A crawler's lens block tilts ±90° between two fork arms, and this part is its right-hand pivot, through which the camera's wires leave; their plug needs an 8 mm hole. Outward from the block's side face, the block has an M12 x 0.75 thread through its 6 mm wall, the arm starts at 0.5 mm with a 14.2 mm hole, an O-ring of 1.5 mm cord for a 14 mm shaft stands still in a 16.5 mm bore from 1.5 to 3.6 mm, a shim of 15 x 21 x 0.5 mm closes that bore, and a 6801 bearing (12 x 21 x 5 mm) lies from 4.1 to 9.1 mm, with a wire chamber beyond. The part goes in from outside once the block is in place, and it works with gritty sewage in the gap, gas at 1.5 bar inside and up to 100 N across it; 120 a year.

Grit at the O-ring would soon score a soft shaft, so the quill is 420 stainless: turned, hardened through to about 48 HRC, and ground on its seal track and bearing seat.

The sizes step so that it can enter from outside. The 13.96 mm track is the largest and passes the arm's 14.2 mm hole. The bearing is pushed on afterwards, over a 12.008 mm journal that ends flush with it. A cone at the front of the track, 0.7 mm smaller at its start, leads it through the O-ring without cutting it.

The M12 x 0.75 thread fills the block's wall, and the quill is screwed in until its shoulder meets the block's face. Neither thread nor shoulder is gas-tight by itself, so the thread takes an anaerobic thread sealant, which also keeps the tilting from unscrewing it. A 2 mm slot across the outer end takes the driver. The 8 mm bore runs right through, with both mouths chamfered for the wires, and leaves about 1.5 mm of wall at the thread's relief.

The model, in FreeCAD:

```python
"""Quill. z runs outward along the tilt axis from the lens block's centre plane; the block's side face lies at z = 25.5."""

from math import radians, tan

import FreeCAD as App
import Part
from FreeCAD import Vector

UP = Vector(0, 0, 1)
BREAK, LEAD = 0.3, 0.5  # chamfers: a broken edge, a lead-in
SLIP = 0.04
K5 = 0.008
RING_FLARE = 2 * tan(radians(30))
SHIM = (15, 21, 0.5)
WIRE_BORE = 8
GLAND = (27, 29.1)
QUILL_D, QUILL_THREAD, QUILL_SLOT, QUILL_BEARING = 14, (12, 0.75), 2, GLAND[1] + SHIM[2]  # the hollow trunnion in the right arm
CHAMBER_SEAT = QUILL_BEARING + 5
LENS_HALF = 25.5
LENS_ROOM = 19.5


def turned(points):
    """Revolves a half section of (diameter, z) about z."""
    corners = [Vector(d / 2, 0, z) for d, z in points]
    face = Part.Face(Part.makePolygon(corners + corners[:1]))
    return face.revolve(Vector(0, 0, 0), UP, 360)


def relief(thread, shoulder, way):
    """The corners of a thread's relief groove, from its shoulder on."""
    d, pitch = thread
    root, end = round(d - 1.4 * pitch, 1), shoulder + way * max(1.1, 1.6 * pitch)
    return [(root, shoulder), (root, end), (d, end)]


QUILL_SEATS = [(QUILL_D - SLIP, LENS_HALF, QUILL_BEARING), (12 + K5, QUILL_BEARING, CHAMBER_SEAT)]


def make_quill():
    (track, _, shoulder), (journal, _, end) = QUILL_SEATS
    quill = turned([
        (WIRE_BORE, LENS_ROOM + LEAD),
        (WIRE_BORE + 2 * LEAD, LENS_ROOM),
        (QUILL_THREAD[0] - 2 * LEAD, LENS_ROOM),
        (QUILL_THREAD[0], LENS_ROOM + LEAD),
        *relief(QUILL_THREAD, LENS_HALF, -1)[::-1],
        (track - 0.7, LENS_HALF),
        (track, LENS_HALF + 0.7 / RING_FLARE),
        (track, shoulder),
        (journal, shoulder),
        (journal, end - BREAK),
        (journal - 2 * BREAK, end),
        (WIRE_BORE + 2 * LEAD, end),
        (WIRE_BORE, end - LEAD),
    ])
    slot = Part.makeBox(QUILL_SLOT, 2 * QUILL_D, QUILL_SLOT,
                        Vector(-QUILL_SLOT / 2, -QUILL_D, end - QUILL_SLOT / 2))  # for the driver
    return quill.cut(slot)


result = make_quill()
Part.show(result)
```
